We need 360 of these a year, twelve for each delta robot. The part joins a thin tube to a ball joint.

Datum: ball centre; the tube runs along −z and the ball's stud leaves toward +y, in mm.

- Ball: 8 diameter, with a neck of 4 that is 7 long.
- The ball runs in a plastic cup, 11 outside and 6 bore at its back, which fills y −3 to 1. Worn cups must be replaceable.
- The stud may tilt 35° in any direction.
- Tube: 5.5 outside, with its end at z −11.5. It is bonded in.
- Load: 60 N along the tube, push or pull, and 15 N pressing cup and ball together.
- Twelve of them move with the arms, so they must be light.
- Indoors, dry.

A round head on a thin shank can be turned from bar, which suits 360 a year. I use 6061 aluminium to keep the moving mass low.

The head is a 16 mm ball, milled to 8 mm across two flats. From one flat an 11 mm seat goes 7 mm deep, to y −3. The cup fills only its lower 4 mm; the open mouth above leaves room for the stud. At 35° the neck reaches 5.2 mm from the axis there, inside the 5.5 mm radius. An 8 mm hole in the seat's floor lets a worn cup be pushed out from behind.

The shank is 7.6 mm in diameter and ends at z −24. Its socket is 5.6 mm in bore and 13 mm deep, which leaves a 1 mm wall and 0.5 mm beyond the tube's end. The bond covers π × 5.5 × 12.5 = 216 mm², so 60 N loads it with 0.3 MPa.

The model, in CadQuery:

```python
"""Rod end. Its origin is the ball's centre, and its cup opens toward +y."""

import cadquery as cq

BALL = 8
ROD_END_D, ROD_END_WIDTH, ROD_END_REACH, SHANK_D = 16, 8, 24, 7.6
SOCKET_D, SOCKET_DEPTH = 5.6, 13
LINER_D = 11
LINER_BACK = 3
LEAD_IN = 0.4

shank = cq.Workplane("XY").circle(SHANK_D / 2).extrude(-ROD_END_REACH)

end = (
    cq.Workplane("XY")
    .sphere(ROD_END_D / 2)
    .union(shank)
    .intersect(cq.Workplane("XY").box(2 * ROD_END_D, ROD_END_WIDTH, 4 * ROD_END_REACH))
    .faces("<Z")
    .workplane(origin=(0, 0, 0))
    .hole(SOCKET_D, SOCKET_DEPTH)
    .faces(">Y")
    .workplane(origin=(0, 0, 0))
    .cboreHole(BALL, LINER_D, ROD_END_WIDTH / 2 + LINER_BACK)
    .faces(">Y")
    .edges("%CIRCLE")
    .edges(cq.selectors.RadiusNthSelector(0))
    .chamfer(LEAD_IN)
)

result = end
```
